Fine angle stop for a hand bar bender.

- Clamped on a flat 8 mm ring with 11 mm holes on a 92.5 mm radius, 16° apart. It may use any hole, and must reach every lever angle between one hole and the next.
- Stops a lever leg 50 mm wide, whose straight edges run parallel to the line through the hinge, 25 mm either side. The leg is 8 mm thick and slides 0 to 2 mm above the ring.
- The bar passes 8 mm above the ring, so this part and whatever clamps it must stay lower.
- Worst push: 450 N m on the lever, met as close as 68 mm from the hinge.
- Reset with a hand tool; gritty workshop; 2,000 a year.

The push is 450/0.068 = 6.6 kN. I point a slotted plate squarely at the lever's edge, so that the push runs along the slot and doesn't swivel it.

With a 15 mm nose radius, the lever stops asin(40/92.5) = 25.6° from the hole when the plate is drawn back. With 23 mm of slot it stops at asin(63/92.5) = 42.9°. That covers 17.3°, more than one step.

An ordinary screw head on a 6 mm plate would stand in the bar's path. A 22.5 mm wide recess leaves a 2 mm floor for a flanged M10 button head, whose top then lies 7.5 mm above the ring. At 60 N m the screw clamps with about 30 kN, and two faces hold 7.2 to 9 kN by friction.

The section beside the slot is 68 mm², so 6.6 kN gives 97 MPa. The plate is S355, laser cut, the recess milled, then tumbled and zinc plated.

The model, in OpenSCAD:

```openscad
// Adjustable stop.

$fn = 96;

bolt_hole = 11;
stop_w = 30;
stop_t = 6;
stop_slot = 23;  // the slot spans one step of the ring
stop_recess = 22.5;
stop_floor = 2;  // sinks the stop bolt's head
eps = 0.01;

module slot(travel, d) {
    hull()
        for (x = [-travel / 2, travel / 2])
            translate([x, 0]) circle(d = d);
}

difference() {
    linear_extrude(stop_t) slot(stop_slot, stop_w);

    translate([0, 0, -eps])
        linear_extrude(stop_t + 2 * eps) slot(stop_slot, bolt_hole);

    translate([0, 0, stop_floor])
        linear_extrude(stop_t) slot(stop_slot, stop_recess);
}
```
